- Carries a small radio whip on a drone's rear leg and points it down and outward, clear of the leg.
- Leg: 18 mm round tube, no holes here. Datum: a point on its axis.
- Whip: 7 mm foot, 129 mm long, 7 g. Its axis passes 15 mm to one side of the datum and leans 21° outward from the leg's downward direction. Its foot begins 4 mm above the datum, measured along the whip.
- A thin coaxial lead leaves the whip's upper end.
- Fittings on the leg leave 30 mm above the datum and 60 mm below.
- Load: the whip's own weight in hard landings, and brushing leaves.
- Sun, rain and spray.
- We need 120 a year.

Two bores that pass each other at a skew angle are awkward to machine, and 120 small pieces don't pay for a mould. Printed in PA12 powder, the clip costs the same whatever the angle.

A collar 24 mm across and 24 mm long slides over the leg with an 18.2 mm bore. Beside it a 13 mm boss takes the whip in a 7.2 mm hole, which leaves about 3 mm of wall round it. At the 15 mm offset, 2.3 mm of nylon remains between the two bores.

The whip's hole stops 4 mm above the datum, so its foot has a seat, and a 4 mm passage goes on upward for the lead. Both joints are bonded: the loads are a few newtons, and the leg stays undrilled.

The part in FreeCAD (millimetres):

```python
"""Antenna clip."""

import math
import FreeCAD as App
import Part
from FreeCAD import Vector


def sin(degrees):
    return math.sin(math.radians(degrees))


def cos(degrees):
    return math.cos(math.radians(degrees))


LEG_D = 18
CLIP_D = 24
CLIP_L = 24
CLIP_OFFSET = 15
WHIP_ANGLE = 21
WHIP_D = 7
UP = Vector(0, 0, 1)


def rod(part, at, way, d, length):
    """Adds a cylinder to the part in hand."""
    return part.fuse(Part.makeCylinder(d / 2, length, at, way)).removeSplitter()


def drill(part, at, way, d, depth):
    return part.cut(Part.makeCylinder(d / 2, depth, at, way))


WHIP_SEAT = Vector(CLIP_OFFSET, 0, 0)
WHIP_DIR = Vector(0, sin(WHIP_ANGLE), -cos(WHIP_ANGLE))

part = Part.makeCylinder(CLIP_D / 2, CLIP_L, Vector(0, 0, -CLIP_L / 2))
part = rod(part, WHIP_SEAT - WHIP_DIR * 10, WHIP_DIR, WHIP_D + 6, 24)
part = drill(part, Vector(0, 0, -CLIP_L), UP, LEG_D + 0.2, 2 * CLIP_L)
part = drill(part, WHIP_SEAT - WHIP_DIR * 4, WHIP_DIR, WHIP_D + 0.2, 20)
part = drill(part, WHIP_SEAT - WHIP_DIR * 14, WHIP_DIR, 4, 12)

result = part
Part.show(result)
```
